- Wet rotor of a small pump for pesticide: moves the liquid and carries the drive magnet. Two pumps per drone, 2,000 impellers a year.
- Wanted: 5 L/min at about 1 bar, at 12,000 rpm.
- Datum: the joint between pump body and can, z toward the can.
- Body: chamber 30 across and 10 deep (z -10 to 0), inlet 13 across in the middle of its floor, outlet in its side.
- Can: bore 18.4, floor at z 21.
- Magnet ring: bore 9.05, outside 17.6, z 4.5 to 19.5, glued on.
- Carbon bush, pressed in: 6 outside, z -2.5 to 20.8, with a flange 8 across below it. It runs on a fixed spindle.
- Always wet, with solvents and fine grit; must not swell.

Pressure comes from rim speed. At 28 mm diameter and 12,000 rpm the rim runs at 17.6 m/s, and half the density times speed squared is 1.5 bar. That leaves something for losses against the 1 bar asked; the flow is to be tested. It also leaves 1 mm all round in the chamber.

Six straight radial vanes stand on a disc 1.7 mm thick and stop 0.7 mm above the chamber's floor. Curved vanes would waste less power, but straight ones give more pressure at this diameter. They start outside the bush's flange, where the inlet feeds them.

A tail of 9 mm runs down into the can for the magnet, which rests on an 11 mm shoulder. The tail ends half a millimetre above the can's floor.

PPS with glass hardly swells in solvents, so the running gaps stay. The part is moulded, and the bore reamed to 6 mm afterwards, because the bush must be true to the vanes and needs an even press fit.

The model, in build123d:

```python
"""Impeller."""

from functools import cache
from math import hypot, radians, tan
from build123d import *

DOWN = (0, 0, -1)
CUT = Mode.SUBTRACT


def four(x, y):
    return [(x, y), (-x, y), (-x, -y), (x, -y)]


CHAMBER = (30, 10)
IMPELLER_D = 28
CAN_DEEP = 21
IMPELLER_Z = -2.5
PUMP_BUSH_D = 6


def outline(points):
    """A face through (x, y) points; a third figure rounds that corner."""
    face = Face(Wire.make_polygon([p[:2] for p in points]))
    for x, y, *radius in points:
        if radius:
            face = face.fillet_2d(radius[0], [min(face.vertices(), key=lambda v: hypot(v.X - x, v.Y - y))])
    return face


def oblong(length, width, radius=0, x=0, y=0):
    return outline([(x + a, y + b, radius) if radius else (x + a, y + b) for a, b in four(length / 2, width / 2)])


def prism(face, start, end, draft=0, on=Plane.XY):
    """The face drawn from start to end above the plane; it narrows by draft on the way."""
    face = face if face.normal_at().Z > 0 else -face
    rise = (0, 0, abs(end - start))
    solid = Solid.extrude_taper(face, rise, draft) if draft else Solid.extrude(face, rise)
    return on.location * Pos(0, 0, start) * (solid if solid.center().Z * (end - start) > 0 else solid.mirror(Plane.XY))


def turned(profile, on=Plane.XY, angle=360):
    """A (radius, height) profile turned about the plane's normal."""
    return on.location * Solid.revolve(Plane.XZ * outline(profile), angle, Axis.Z)


def slab(face, start, end, draft=0, on=Plane.XY, mode=Mode.ADD):
    add(prism(face, start, end, draft, on), mode=mode)


def lathe(profile, on=Plane.XY, mode=Mode.ADD):
    add(turned(profile, on), mode=mode)


def post(d, start, end, at=((0, 0),), draft=0, on=Plane.XY, mode=Mode.ADD):
    """Round bosses or holes; d holds at start."""
    far = d / 2 - abs(end - start) * tan(radians(draft))
    pin = turned([(0, start), (d / 2, start), (far, end), (0, end)])
    add([on.location * Pos(*p) * pin for p in at], mode=mode)


def hole(at, along, d, depth, **more):
    return dict(at=Vector(at), along=Vector(along), d=d, depth=depth, **more)


def reamed(at, along, size, depth, **more):
    return hole(at, along, round(size - 0.25, 1), depth, ream=size, **more)


def drill(holes):
    cutters = []
    for h in holes:
        r, depth = h.get("ream", h["d"]) / 2, h["depth"]
        mouth = [(h["tap"] / 2, 0), (h["tap"] / 2, h["tap_depth"]), (r, h["tap_depth"])] if "tap" in h else [(r, 0)]
        if "countersink" in h:
            mouth = [(h["countersink"] / 2, 0), (r, h["countersink"] / 2 - r)]
        cutters.append(turned([(0, 0), *mouth, (r, depth), (0, depth + 0.6 * r)], Plane(h["at"], z_dir=h["along"])))
    add(cutters, mode=CUT)


def drilled(blank, holes):
    with BuildPart() as piece:
        add(blank)
        drill(holes)
    return piece.part


@cache
def impeller_moulding():
    with BuildPart() as impeller:
        lathe([(0, IMPELLER_Z), (IMPELLER_D / 2, IMPELLER_Z), (IMPELLER_D / 2, -0.8), (5.6, -0.8), (5.5, 4.5), (4.5, 4.5), (4.35, CAN_DEEP - 0.5), (0, CAN_DEEP - 0.5)])
        with PolarLocations(10, 6):
            slab(oblong(7.4, 1.6), IMPELLER_Z, 0.7 - CHAMBER[1], 1)
        post(PUMP_BUSH_D - 0.1, IMPELLER_Z, CAN_DEEP, draft=0.6, mode=CUT)
    return impeller.part


def impeller_holes():
    return [reamed((0, 0, CAN_DEEP - 0.5), DOWN, PUMP_BUSH_D, CAN_DEEP + 4)]


@cache
def make_impeller():
    return drilled(impeller_moulding(), impeller_holes())


result = make_impeller()
```
